- Anchors the strap that keeps a spray tank's filler cap from being lost.
- Datum: the neck's axis, with z 0 at the top of the rounding at its foot; the strap is on the -y side.
- Neck: blown plastic, 100 mm outside. Above z 16 it has interrupted thread lugs, 104 mm across, which the part must pass.
- Screwed-down cap: its lower edge is at z 7.6, and it must turn freely.
- Strap's foot: a plate 32 x 5.6 x 1.5 mm that stands upright at y -57.5, centred at z 4. It has two holes 25 mm apart for 2.2 x 8 tapping screws.
- Load: the cap's weight and a tug by hand.
- Pesticide, sun. One per tank, 3,000 a year.

The band has to pass 104 mm lugs and then sit tight on 100 mm, so it must open and be closed again. I slit it between the two screws. The strap's foot bridges the slit, and screwing it on closes the band round the neck, so no further fastener is needed.

It is moulded in PP, which bears the chemicals and bends without cracking. Plain PP turns brittle in the sun, so it must be a black, UV-stabilised grade. The ring is only 1.5 mm thick. Opening it by 4 mm in diameter bends it with a strain of roughly 0.1 %.

Its height is 7 mm, which leaves 0.6 mm under the cap.

At the front a lug 33 mm wide reaches out to y -57.5 as a flat seat for the foot. It has two 1.7 mm pilots, 7.5 mm deep, and the 4 mm slit between them. A slot behind the seat keeps the lug from becoming a thick lump.

The model, in build123d:

```python
"""Tether band. Stands on z = 0. It is slit between its two screws and springs over the thread; the strap's foot then closes it round the neck."""

import math
from build123d import *

DRAFT = 1
RIB_DRAFT = 0.6
FILLER_THREAD = (100, 2, 1.8, 6, 84.5)
TETHER_T = 1.5
TETHER_W = 16
TETHER_FOOT = (32, 5.6, 2)
BAND_Z, BAND_H, BAND_LUG_Y, BAND_SCREW_X, BAND_SCREW_Z = 67, 7, -57.5, 12.5, 71
BAND_PILOT = 1.7
BAND_PILOT_L = 7.5
BAND_SLIT = 4
Y_WAY = Plane.ZX
ADD = Mode.ADD
CUT = Mode.SUBTRACT


def tan(angle):
    return math.tan(math.radians(angle))


def turned(profile, way=Plane.XY, mode=ADD):
    """Revolves a profile of (radius, height) about the normal of way, into the part being built."""
    section = Face(Wire.make_polygon([(r, 0, z) for r, z in profile]))
    add(way * Solid.revolve(section, 360, Axis.Z), mode=mode)


def peg(d, start, end, way=Plane.XY, mode=ADD, draft=0):
    """A round boss or hole, d across at start, that narrows toward end by its draft."""
    turned([(0, start), (d / 2, start), (d / 2 - abs(end - start) * tan(draft), end), (0, end)], way, mode)


def bore(d, start, end, way=Plane.XY, draft=0):
    peg(d, start, end, way, CUT, draft)


def outline(points, radius=0):
    """A flat polygon with rounded corners."""
    face = Face(Wire.make_polygon([(x, y, 0) for x, y in points]))
    return face.fillet_2d(radius, face.vertices()) if radius else face


def oblong(width, length, radius=0, x=0, y=0):
    return outline([(x + i * width / 2, y + j * length / 2) for i, j in ((-1, -1), (1, -1), (1, 1), (-1, 1))], radius)


def slab(face, start, end, way=Plane.XY, mode=ADD, draft=0):
    """Extrudes a flat outline from start to end along the normal of way; it narrows toward end by its draft."""
    solid = Solid.extrude(Pos(0, 0, start) * face.faces()[0], (0, 0, end - start))
    if draft:
        sides = [side for side in solid.faces() if abs(side.normal_at().Z) < 0.5]
        solid = solid.draft(sides, Plane((0, 0, start), z_dir=(0, 0, end - start)), draft)
    add(way * solid, mode=mode)


r, width = FILLER_THREAD[0] / 2, TETHER_FOOT[0] + 1
with BuildPart() as band:
    peg(2 * (r + TETHER_T), 0, BAND_H, draft=RIB_DRAFT)
    slab(oblong(width, 20, 1, y=BAND_LUG_Y + 10), 0, BAND_H, draft=0.5)
    slab(oblong(TETHER_W, 3.4, 1, y=BAND_LUG_Y + 3.7), BAND_H, 0, mode=CUT, draft=DRAFT)
    bore(2 * r, BAND_H, 0, draft=RIB_DRAFT)
    slab(oblong(BAND_SLIT, 20, y=BAND_LUG_Y), BAND_H, 0, mode=CUT, draft=DRAFT)
    with GridLocations(2 * BAND_SCREW_X, 0, 2, 1), Locations((0, 0, BAND_SCREW_Z - BAND_Z)):
        bore(BAND_PILOT, BAND_LUG_Y, BAND_LUG_Y + BAND_PILOT_L, Y_WAY)

result = band.part
```
